A robot's front axle rocks about a lengthwise pivot, and two stops, one on each side, must end that movement at 5 degrees.

Datum is the pivot's axis at the middle of the axle beam. The beam is a tube of S355 steel, 50 mm square with a 2.5 mm wall, and its rear face lies 25 mm aft. What you have to catch is the edge of a steel suspension arm: 4 mm thick, from 180 to 184 mm out to the side, with a flat top, 6.5 mm below the datum, that runs from 31 to 57 mm aft. The steering linkage swings more than 26 mm behind the beam's face, so stay ahead of it.

At worst one wheel carries the whole front axle, 820 N at 325 mm from the pivot. That puts 1.5 kN upward on the stop. It works in mud and salt and gets painted with the axle. 60 a year.

The stop is a short shelf that sticks out from the beam, so a rectangle is all it takes. It is laser cut from 8 mm S235 and welded to the steel beam.

It is 24 mm deep, from 25 to 49 mm aft, which lies over the arm's edge for 18 mm and stays clear of the linkage. The load acts about 15 mm from the weld: 1,500 x 15 = 22.5 N m. Over a root 36 mm wide between its rounded corners and 8 mm thick that is 22,500 / 384 mm³ = 59 MPa, so the stop itself also bears a blow of twice the load. The tube's wall is weaker. Half the moment bends it above the stop and half below: 11,250 / (36 x 2.5² / 6) = 300 MPa, and its steel yields at 355 MPa. It carries the load, but a blow of twice as much may dent it. The stop is welded on with its underside 184 x tan 5° - 6.5 = 9.6 mm above the datum. There it meets the arm at 5 degrees, on one corner of the arm's 4 mm edge. That corner flattens over a few tenths of a millimetre, which does no harm.

The arm needs only 4 mm of the width. The rest gives the weld its length and forgives an arm that stands a few millimetres off. Corners are rounded by 2 mm for the paint.

The model, in CadQuery:

```python
"""Roll stop. The origin is the middle of its underside; x runs along the beam, y aft and z up.
On the axle that point lies 175 mm out to the side, 37 mm aft of the pivot's axis at the beam's middle and 9.6 mm above it."""

import cadquery as cq

ROLL_STOP = (40, 24, 8)
radius = 2

result = (
    cq.Workplane("XY")
    .box(*ROLL_STOP, centered=(True, True, False))
    .edges("|Z")
    .fillet(radius)
)
```
